The output arm of a high-torque hobby servo turns the shaft's motion into push and pull on a rod.

- Shaft: steel spline with 25 teeth, 5.9 mm over the tips and 4.9 mm at the roots, 4.2 mm long, with an M3 thread 5.5 mm deep in its end.
- The servo's case has a boss around the shaft, 11.9 mm across, which ends 3.6 mm below the spline's top. The rest of the case lies at least 4.8 mm below it.
- Rod ends screw in with M3 threads at 20 and 24 mm from the axis.
- 102 N at the outer hole, reversing, with no play allowed on the spline.
- With its centre screw, the arm may rise at most 5 mm above the spline's top.
- It comes off and goes on again at a repair bench.
- Visible part; 20,000 a year.

Reversing load with no play rules out a plain socket, so the hub clamps. A 0.8 mm slit runs from the back of the hub, through the spline, to a 3 mm hole in the arm. Two M2 × 8 screws, one on either side of the spline, close it. They enter from opposite sides, with their heads in milled notches.

At stall the spline's flanks press with about 40 MPa, which 6061-T6 takes. The socket is 3.2 mm deep, so the 15 mm hub stops 0.4 mm above the case's boss. A recess 1.5 mm deep sinks most of the centre screw's head.

The arm is 7.5 × 4 mm. Beside the slit's end the narrower strip has about 8 mm² and carries some 320 N, or 40 MPa. Bosses around the two rod holes lengthen their threads to 5.5 mm; they face the case, where there is room. The part is milled from flat bar, rotary-broached, since the socket is blind, and anodised.

The part in CadQuery (millimetres):

```python
"""Horn. It lies upside down, its outer face on z = 0 and the side towards the case on top; the shaft's axis is the z axis."""

import cadquery as cq
from math import acos, cos, pi, radians, sin, tan

BACKLASH = 0.01
SPLINE, SPLINE_ANGLE = (0.22, 25, -0.09), 30  # 25T servo spline, 5.9 across


def tip_d(gear):
    return round(gear[0] * (gear[1] + 2 + 2 * gear[2]), 2)


HUB_D, HUB_H, ARM_W, ARM_T, ARM_BLEND_R = 15, 6, 7.5, 4, 8
LINK_HOLES, LINK_THREAD, LINK_BOSS_D, LINK_BOSS_H, LINK_WAIST_R = (20, 24), 3, 6, 5.5, 1.1
SLIT_W, SLIT_END_X, SLIT_END_D = 0.8, 9.3, 3
HEAD_SEAT_D, HEAD_SEAT_DEPTH, HORN_HOLE_D = 8, 1.5, 3.2
SOCKET_DEPTH, SOCKET_MINOR_D, SOCKET_PLAY, SOCKET_LEAD_IN = 3.2, 5.1, 0.06, 0.6
CLAMP_X = 5.3
CLAMP_Z = 3.4
CLAMP_SEAT_Y = 3
CLAMP_D = 2
CLAMP_CLEAR = 2.2
NOTCH_X, NOTCH_L, NOTCH_FLOOR, NOTCH_R, HORN_BREAK = 2.3, 6.2, 1.2, 1.05, 0.2


def polar(r, angle):
    return r * cos(angle), r * sin(angle)


def at_height(z):
    return cq.Workplane("XY", origin=(0, 0, z))


def tooth_outline(plane, gear, tip, root, thin, pressure_angle=20):
    """Involute teeth between two diameters, one of them centred on +x."""
    module, count, shift = gear
    angle, pitch_r = radians(pressure_angle), module * count / 2
    involute = lambda a: tan(a) - a
    thickness = module * (pi / 2 + 2 * shift * tan(angle)) - thin
    half = lambda r: thickness / (2 * pitch_r) + involute(angle) - involute(acos(min(pitch_r * cos(angle) / r, 1)))
    spans, step = 4 if count < 17 else 2, 2 * pi / count  # with fewer than 17 teeth a flank takes two arcs, otherwise one
    flank = [(root + (tip - root) * k / spans) / 2 for k in range(spans + 1)]
    points = []
    for k in range(count):
        points += [*(polar(r, k * step - half(r)) for r in flank), polar(tip / 2, k * step),
                   *(polar(r, k * step + half(r)) for r in flank[::-1]), polar(root / 2, (k + 0.5) * step)]
    outline = plane.moveTo(*points[0])
    for middle, end in zip(points[1::2], [*points[2::2], points[0]]):
        outline = outline.threePointArc(middle, end)
    return outline.close()


def link_bosses():
    (near, far), r = LINK_HOLES, LINK_BOSS_D / 2
    waist = acos((far - near) / 2 / (r + LINK_WAIST_R))
    dx, dy = polar(r, waist)
    waist_x, waist_y = (near + far) / 2, (r + LINK_WAIST_R) * sin(waist) - LINK_WAIST_R
    return (
        at_height(ARM_T)
        .moveTo(near + dx, dy)
        .threePointArc((near - r, 0), (near + dx, -dy))
        .threePointArc((waist_x, -waist_y), (far - dx, -dy))
        .threePointArc((far + r, 0), (far - dx, dy))
        .threePointArc((waist_x, waist_y), (near + dx, dy))
        .close()
        .extrude(LINK_BOSS_H - ARM_T)
    )


def spline_socket():
    """Takes the 25T servo spline."""
    return tooth_outline(
        at_height(HUB_H - SOCKET_DEPTH),
        SPLINE, tip_d(SPLINE) + SOCKET_PLAY, SOCKET_MINOR_D, BACKLASH - SOCKET_PLAY / 2, SPLINE_ANGLE,
    ).extrude(SOCKET_DEPTH)


def clamp_notch(way):
    """Room for the head of a clamp screw."""
    return (
        at_height(NOTCH_FLOOR)
        .center(way * (NOTCH_X + NOTCH_L / 2), way * (CLAMP_SEAT_Y + HUB_D / 4))
        .rect(NOTCH_L, HUB_D / 2)
        .extrude(HUB_H - NOTCH_FLOOR)
        .edges("|Z")
        .fillet(NOTCH_R)
    )


arm = cq.Workplane("XY").center(LINK_HOLES[1] / 2, 0).slot2D(LINK_HOLES[1] + ARM_W, ARM_W).extrude(ARM_T)
horn = (
    cq.Workplane("XY")
    .circle(HUB_D / 2)
    .extrude(ARM_T)
    .union(arm)
    .edges("|Z")
    .edges("<X")
    .fillet(ARM_BLEND_R)
    .faces("<Z")
    .edges()
    .chamfer(HORN_BREAK)
    .union(at_height(ARM_T).circle(HUB_D / 2).extrude(HUB_H - ARM_T))
    .union(link_bosses())
)
horn = (
    horn.cut(cq.Workplane("XY").pushPoints([(x, 0) for x in LINK_HOLES]).circle(LINK_THREAD / 2).extrude(LINK_BOSS_H))
    .edges("%CIRCLE")
    .filter(lambda e: abs(e.radius() - LINK_THREAD / 2) < 1e-4)
    .chamfer(HORN_BREAK)
)

# spline socket and seat of the centre screw
horn = (
    horn.cut(spline_socket())
    .faces(">Z")
    .workplane(origin=(0, 0, HUB_H))
    .cskHole(HORN_HOLE_D, SOCKET_MINOR_D + 2 * SOCKET_LEAD_IN, 90)
    .cut(cq.Workplane("XY").circle(HEAD_SEAT_D / 2).extrude(HEAD_SEAT_DEPTH))
)

# slit, and a clamp screw across it on either side of the spline
horn = horn.cut(cq.Workplane("XY").center(SLIT_END_X, 0).circle(SLIT_END_D / 2).extrude(HUB_H)).cut(
    cq.Workplane("XY", origin=(-HUB_D, 0, 0)).box(SLIT_END_X + HUB_D, SLIT_W, HUB_H, centered=(False, True, False))
)
for way in (-1, 1):
    across = cq.Workplane("XZ", origin=(way * CLAMP_X, 0, CLAMP_Z))
    horn = (
        horn.cut(clamp_notch(way))
        .cut(across.circle(CLAMP_D / 2).extrude(HUB_D / 2, both=True))
        .cut(cq.Workplane(across.plane).circle(CLAMP_CLEAR / 2).extrude(-way * HUB_D / 2))
    )

result = horn
```
